This is the large face plate at the rear of a vineyard sprayer, round the fan's air outlet. The spray nozzles pass through it. 150 a year.

From the fan's axis:
- a flat steel wall lies behind it: a half circle of 385 mm radius above the axis, and 770 mm wide from there down to 300 below
- nozzles, 13.2 mm stems: six a side on 435 mm radius, from 12.5 degrees below the horizontal upward in steps of 17.5
- 16 mm spigots of six stays at 358 mm radius, 4 degrees below and 31 and 66 above the horizontal each side; they must bear on the wall
- M6 screws: six on a 500 mm circle, two of them level with the axis; four at 305 and 360 mm to each side, 218 below; four a side on 440 mm radius, at 1, 27, 62 and 81 degrees
- a bearing housing, 117 mm square, in the middle; its 6 mm grease fitting comes through the wall 85 mm above the axis
- room: 580 mm to each side, 315 below, where two arms of the frame pass under the plate, 520 above

It stands in sun, pesticide and air blast, and should look clean. On each side it carries a spray pipe of about 5 kg, by the nozzles and the screws at 440 mm.

A panel 1,056 mm wide in 150 copies a year suits vacuum forming: one tool with a single face. ASA keeps its colour in the sun. The wall is 4 mm.

A flat sheet of this size would drum in the air blast and give under the spray pipes, so the form stiffens it: an 18 mm skirt with 3 degrees of draft, an 11 mm bead round the rim and a 5 mm rib between neighbouring nozzles on each side. The ribs' flanks slope at 30 degrees, so that the sheet draws over them. The nozzles' places stay flat for their collars.

After trimming, the 200 mm opening for the bearing, four windows and six slots for the stays are routed, and the round holes are drilled in a jig. The spigots go through the slots, and their bolts clamp steel on steel instead of crushing the plastic. The stays' designer is asked for spigots 4.5 mm long instead of 4, at the same overall length, so that their shoulders don't pinch the sheet.

Close round holes would leave too little room for heat and frost. Over the 358 mm from the axis to a stay, ASA moves 1.2 mm more than steel in 40 degrees (358 x 0.000083 x 40), and a hole of 16.5 mm gives 0.25 mm: the plate would bulge in the sun and pull at its holes in frost. So the stays' slots are 16.5 x 19 mm and point at the axis: they give 1.5 mm each way, and keep the plate centred. The screw holes are 9 mm and give 1.5 mm too; the farthest screws in the wall, 421 mm from the axis, need 1.4 (421 x 0.000083 x 40). The nozzle holes are 16 mm and give 1.4 mm; as the spray pipe hangs on the plate, its end nozzles, 602 mm apart, need only 1.0 each (301 x 0.000083 x 40).

The spray pipe's bosses behind the plate are only 18 mm across at the nozzles and 10 mm at the screws, too little for such holes: wide washers, all 1.6 mm thick, go between bosses and plate at both, and under the heads at 440 mm. Only the topmost head on each side takes a plain 12 mm washer, as the bead's foot begins 7 mm from the screw's middle. The screws, with a nylon patch against working loose, and the nozzles' nuts are tightened only lightly, so that the sheet can slide.

The model, in build123d:

```python
"""Nozzle plate. The origin lies on the fan's axis, in the steel wall's face; y points up, and z away from the wall.
FAN_Z, ARCH_Z, PLATE_LOW and FLOOR_TAB_Z are heights above the ground."""

import functools
import math
from build123d import *

SIDES = (-1, 1)
UP = (0, 0, 1)
CLEAR = {3: 3.4, 4: 4.5, 5: 5.5, 6: 6.6, 8: 9, 10: 11, 12: 13.5, 20: 22}  # clearance holes, ISO 273
FAN_Z, ARCH_Z = 700, 635
PLATE_T = 4
PLATE_X = 524
PLATE_R = 544
PLATE_LOW = 392
PLATE_CORNER = 98
PLATE_SKIRT, PLATE_BEAD, PLATE_BEAD_W, PLATE_HOLE, PLATE_RIB, RIB_START = 18, 11, 27, 200, 5, 378
PLATE_RIDGE, PLATE_HOLLOW, RIB_FLANK = 10, 11, 30  # the forming tool's radii, and the slope of its ribs
PLATE_SCREW_R, PLATE_SCREW_ANGLES = 440, (1, 27, 62, 81)
PLATE_WINDOWS, WINDOW_REACH, WINDOW_R = ((13, 66), (78, 42)), (330, 374), 12  # angle and width of each; from and to what radius
NOZZLE_R, NOZZLE_STEP = 435, 17.5
NOZZLE_ANGLES = [-12.5 + NOZZLE_STEP * k for k in range(6)]  # above the horizontal, each side
STAY_R = 358
STAY_ANGLES = (-4, 31, 66)
STAY_SPIGOT = 16
STAY_SLOT = 19  # its length, toward the fan's axis: the sheet moves 1.2 mm more than the steel there
CONE_PCD = 500
CONE_SCREWS = 6
FLOOR_TAB_X = (305, 360)
FLOOR_TAB_Z = 482
CUT = Mode.SUBTRACT


def polar(r, degrees):
    return r * math.cos(math.radians(degrees)), r * math.sin(math.radians(degrees))


def circle_of(pcd, count, start=0):
    return [polar(pcd / 2, start + 360 * k / count) for k in range(count)]


def outline(points, plane=Plane.XY):
    """A sketch through (u, v) or (u, v, corner radius)."""
    with BuildSketch(plane) as sketch:
        Polygon(*[p[:2] for p in points], align=None)
        for u, v, r in (p for p in points if len(p) == 3):
            fillet(sketch.vertices().sort_by_distance((u, v, 0))[0], r)
    return sketch.sketch


def bores(starts, way, d, length):
    add([Solid.make_cylinder(d / 2, length, Plane(p, z_dir=way)) for p in starts], mode=CUT)


def each_side(r, angles):
    return [(s * polar(r, a)[0], polar(r, a)[1]) for s in SIDES for a in angles]


NOZZLE_TURNS = [180 - a for a in NOZZLE_ANGLES] + NOZZLE_ANGLES
STAY_TURNS = [90 + s * (angle - 90) for s in SIDES for angle in STAY_ANGLES]
CONE_POINTS = circle_of(CONE_PCD, CONE_SCREWS)
PLATE_POINTS = each_side(PLATE_SCREW_R, PLATE_SCREW_ANGLES)
WINDOW_TURNS = [(90 + s * (angle - 90), width) for s in SIDES for angle, width in PLATE_WINDOWS]
FLOOR_TAB_POINTS = [(s * x, FLOOR_TAB_Z - FAN_Z) for s in SIDES for x in FLOOR_TAB_X]


def plate_outline(grow, z):
    foot, spring = PLATE_LOW - FAN_Z, math.sqrt(PLATE_R ** 2 - PLATE_X ** 2) + ARCH_Z - FAN_Z
    with BuildSketch(Plane.XY.offset(z)) as sketch:
        with BuildLine():
            ThreePointArc((PLATE_X, spring), (0, ARCH_Z - FAN_Z + PLATE_R), (-PLATE_X, spring))
            Polyline((-PLATE_X, spring), (-PLATE_X, foot + PLATE_CORNER), (PLATE_CORNER - PLATE_X, foot), (PLATE_X - PLATE_CORNER, foot), (PLATE_X, foot + PLATE_CORNER), (PLATE_X, spring))
        make_face()
        fillet(sketch.vertices().group_by(Axis.Y)[-1], 400)
        fillet(sketch.vertices().filter_by_position(Axis.Y, foot - 1, foot + PLATE_CORNER + 1), 60)
        if grow:
            offset(amount=grow)
    return sketch.sketch


def plate_edge(angle):
    """How far the plate's rim is from the fan's axis."""
    x, z = polar(FAN_Z - ARCH_Z, angle)
    return min(math.sqrt(PLATE_R ** 2 - x * x) - z, PLATE_X / polar(1, angle)[0])


@functools.cache
def plate_form(grow=0, depth=PLATE_SKIRT):
    """The forming tool's face, or the face that lies grow above it: a bead round the rim, a rib between each two nozzles, a pad beyond each of the lower four a side."""
    flank, top, ridge, hollow = grow * math.tan(math.radians(RIB_FLANK / 2)), PLATE_BEAD + grow, PLATE_RIDGE + grow, PLATE_HOLLOW - grow
    ribs = [(a + NOZZLE_STEP / 2, RIB_START, 29) for a in NOZZLE_ANGLES[:-1]]
    pads = [(a, max(plate_edge(a) - 60, NOZZLE_R + 18), 58) for a in NOZZLE_ANGLES[:-2]]
    bosses = []
    for angle, start, width in ribs + pads:
        end = plate_edge(angle) - 6
        with BuildPart() as boss:
            with BuildSketch(Plane.XY.offset(grow)):
                with Locations(((start + end - flank) / 2, 0)):
                    RectangleRounded(end - start + flank, width + 2 * flank, 14 + flank)
            extrude(amount=PLATE_RIB, taper=90 - RIB_FLANK)
            fillet(boss.edges().group_by(Axis.Z)[-1], ridge)
        bosses += [Rot(0, 0, 90 + s * (angle - 90)) * boss.part for s in SIDES]
    with BuildPart() as dish:
        extrude(plate_outline(PLATE_BEAD + 2 - PLATE_BEAD_W - grow * math.tan(math.pi / 8), top + 2), -PLATE_BEAD - 2, taper=45)
        fillet(dish.edges().group_by(Axis.Z)[0], hollow + 3)
    with BuildPart() as form:
        extrude(plate_outline(grow + (depth - PLATE_SKIRT) * math.tan(math.radians(3)), -depth), depth + top, taper=3)
        fillet(form.edges().group_by(Axis.Z)[-1], ridge)
        add(dish.part, mode=CUT)
        fillet(form.edges(Select.NEW), ridge)
        add(bosses)
        fillet(form.edges(Select.NEW), hollow)
    return form.part


def plate_holes():
    """The round holes, with room for the sheet to move: the M6 screws have an M8's clearance."""
    return {16: [polar(NOZZLE_R, t) for t in NOZZLE_TURNS], CLEAR[8]: CONE_POINTS + FLOOR_TAB_POINTS + PLATE_POINTS}


def rectangle(x, y, r=3):
    return [(x[0], y[0], r), (x[1], y[0], r), (x[1], y[1], r), (x[0], y[1], r)]


with BuildPart() as plate:
    add(plate_form(PLATE_T))
    add(plate_form(0, PLATE_SKIRT + 1), mode=CUT)
    for d, points in {**plate_holes(), PLATE_HOLE: [(0, 0)]}.items():
        bores([(*p, -1) for p in points], UP, d, PLATE_T + 2)
    for turn in STAY_TURNS:
        extrude(Rot(0, 0, turn) * outline(rectangle([STAY_R + s * STAY_SLOT / 2 for s in SIDES], [s * (STAY_SPIGOT + 0.5) / 2 for s in SIDES], STAY_SPIGOT / 2)), PLATE_T, mode=CUT)
    for turn, width in WINDOW_TURNS:
        extrude(Rot(0, 0, turn) * outline(rectangle(WINDOW_REACH, (-width / 2, width / 2), WINDOW_R)), PLATE_T, mode=CUT)

result = plate.part
```
